The two lower inner arms of a scissor lift table work as one frame. A cross member near their middle pins must keep them parallel.

- The arms' inner faces are flat, 100 mm deep and 610 mm apart.
- The middle pins lie on the arms' centre line. Their shims, 42 mm across, and circlips stand on the inner faces and must stay free.
- Assume that each pin loads its arm 60 mm outside the arm's middle plane, with 10.5 kN downward when 1500 kg is on the deck. The arms then want to lean outward at the top or bottom, in opposite senses.
- Beside each arm runs another, with 0.5 mm of end play at the pin. Leaning must not use this up over the 42 mm bush flange.
- A small plate for a hydraulic hose tee stands on top of the member, midway between the arms.
- A load to one side of the deck must not put the arms out of step.

One per table, 300 a year, for dry rooms.

Each arm is twisted by 10.5 kN × 60 mm = 0.63 kN m. The two twists are opposite, so they meet in the cross member as bending. A load on one side of the deck adds torsion. A closed tube is stiff against both.

An 80 × 60 × 4 mm tube stands with its 60 mm side upright. It has about 18,000 mm³ in that direction at its vent, so the stress is only 35 N/mm². Stiffness counts for more: each end tilts by about 0.0016 rad, which is 0.07 mm across the 42 mm flange, against 0.5 mm of play.

The tube is centred 75 mm along the arm from the middle pin, toward the arm's upper end, and 8 mm below the arm's centre line. Its near side is then 35 mm from the pin's axis, clear of the 21 mm radius of the shim. The broad top gives the hose plate a flat seat.

It is S355 hollow section, sawn square at 610 mm to fit between the arms. A 4 mm hole underneath vents it, since welding closes both ends.

The part in OpenSCAD (millimetres):

```openscad
// Centre tube. The origin is its own middle, 75 mm along the arms from the
// middle pins and 8 mm below their centre line; x runs toward the arms' upper
// ends, and z toward their top edges.

$fn = 96;

WELD_VENT = 4;  // in each tube that is welded shut
ARM_W = 50;
INNER_Y = 330;
INNER_SPAN = 2 * INNER_Y - ARM_W;
CENTRE_TUBE = [80, 60, 4];
eps = 0.01;

module rounded_rectangle(wide, high, r) {
    offset(r = r)
        square([wide - 2 * r, high - 2 * r], center = true);
}

module tube_section(wide, high, wall) {
    difference() {
        rounded_rectangle(wide, high, 2 * wall);
        rounded_rectangle(wide - 2 * wall, high - 2 * wall, wall);
    }
}

// A sawn hollow section along y.
module box_tube(size, length) {
    rotate([90, 0, 0])
        linear_extrude(height = length, center = true)
            tube_section(size[0], size[1], size[2]);
}

size = CENTRE_TUBE;
length = INNER_SPAN;

high = size[1];
wall = size[2];

difference() {
    box_tube(size, length);
    translate([0, 0, -high / 2 - eps])
        cylinder(r = WELD_VENT / 2, h = wall + 2 * eps);
}
```
